Between a servo motor and a strain wave gear in a robot's elbow goes an adapter that centres both in the arm. The motor is 40 mm square, 55 across its clipped corners, with a 30 mm spigot and two opposite M4 screws on a 46 circle; its shaft is 25 long and must end 15 beyond the gear's mounting face. The gear is 90 across, with twelve M3 through-screws on an 84 circle that go on into the arm. The arm has a 64 mm bore behind its seat, and a pocket of 97 round the gear. The joint peaks at 54 N m, and a hit on its end stop pushes the gear sideways with 8 kN. Grease must not leak to the motor. The yearly need is 300.

Everything here is round and must run true, so I turn it from 6061-T6 and drill it.

The shaft fixes the thickness: 25 less 15 leaves 10 mm between the gear's seat and the motor's face. A rim 3 mm high stands round the gear's 90 mm and centres it; with the rim the piece is 95 across and clears the pocket. On the other side a spigot, 5 mm long, enters the arm's 64 mm bore with 0.04 mm of play. Chamfers of 0.5 mm on its end and at the bore's mouth leave 4 mm of it to bear. Even if it alone took the 8 kN, that is 8000 / (64 × 4) = 31 MPa. It is hollow, 57 mm inside, so the motor's corners pass.

Twelve 3.4 mm holes let the gear's screws through into the arm. The two M4 threads for the motor are blind, so grease can't creep along them. A step round the 30 mm bore holds an O-ring against the motor's face for the same reason.

CAD program (CadQuery, mm):

```python
"""Elbow flange."""

import cadquery as cq

PITCH = {3: 0.5, 4: 0.7, 5: 0.8, 6: 1, 8: 1.25, 10: 1.5}
CLEAR = {3: 3.4, 4: 4.5, 5: 5.5, 6: 6.6, 10: 11}
LEAD_IN = 0.5
PILOT_PLAY = 0.04
EDGE_BREAK = 0.2

ELBOW_MOTOR = dict(spigot=30, circle=46, screws=2, thread=4)
ELBOW_GEAR = dict(d=90, circle=84, screw=3, plate=10, spigot=64, motor=ELBOW_MOTOR)
GEAR_SCREWS = 12
FLANGE_RIM, FLANGE_RIM_H, SPIGOT_H, SPIGOT_WALL = 2.5, 3, 5, 3.5
MOTOR_GLAND = (1.4, 0.75)
MOTOR_THREAD_L = 7.1


def motor_gland(gear):
    """The step for the O-ring and the lead-in of the motor's pilot, from the motor's face inward."""
    pilot, seat, (wide, deep) = gear["motor"]["spigot"] / 2, -gear["plate"], MOTOR_GLAND
    return [(pilot + wide, seat), (pilot + wide, seat + deep), (pilot + EDGE_BREAK, seat + deep), (pilot, seat + deep + EDGE_BREAK)]


gear = ELBOW_GEAR
motor = gear["motor"]

c, rim, pilot, seat = LEAD_IN, gear["d"] / 2, motor["spigot"] / 2, -gear["plate"]
spigot, cup, foot = (gear["spigot"] - PILOT_PLAY) / 2, gear["spigot"] / 2 - SPIGOT_WALL, -gear["plate"] - SPIGOT_H

# Half section of (radius, height), revolved about the upright axis
flange = (
    cq.Workplane("XZ")
    .polyline([(pilot, 0), (rim, 0), (rim, FLANGE_RIM_H - c), (rim + c, FLANGE_RIM_H), (rim + FLANGE_RIM, FLANGE_RIM_H),
               (rim + FLANGE_RIM, seat), (spigot, seat), (spigot, foot + c), (spigot - c, foot), (cup, foot), (cup, seat),
               *motor_gland(gear)])
    .close()
    .revolve(360, (0, 0, 0), (0, 1, 0))
)

# Clearance holes for the gear's screws
flange = (
    flange.copyWorkplane(cq.Workplane("XY"))
    .polarArray(gear["circle"] / 2, 0, 360, GEAR_SCREWS)
    .hole(CLEAR[gear["screw"]], gear["plate"])
)

# Blind threads for the motor's screws, drilled two pitches deeper
size = motor["thread"]
motor_face = cq.Workplane("XY", origin=(0, 0, seat))
for d, depth in [(size, MOTOR_THREAD_L), (size - PITCH[size], MOTOR_THREAD_L + 2 * PITCH[size])]:
    flange = (
        flange.copyWorkplane(motor_face)
        .polarArray(motor["circle"] / 2, 45, 360, motor["screws"])
        .circle(d / 2)
        .cutBlind(depth)
    )

result = flange
```
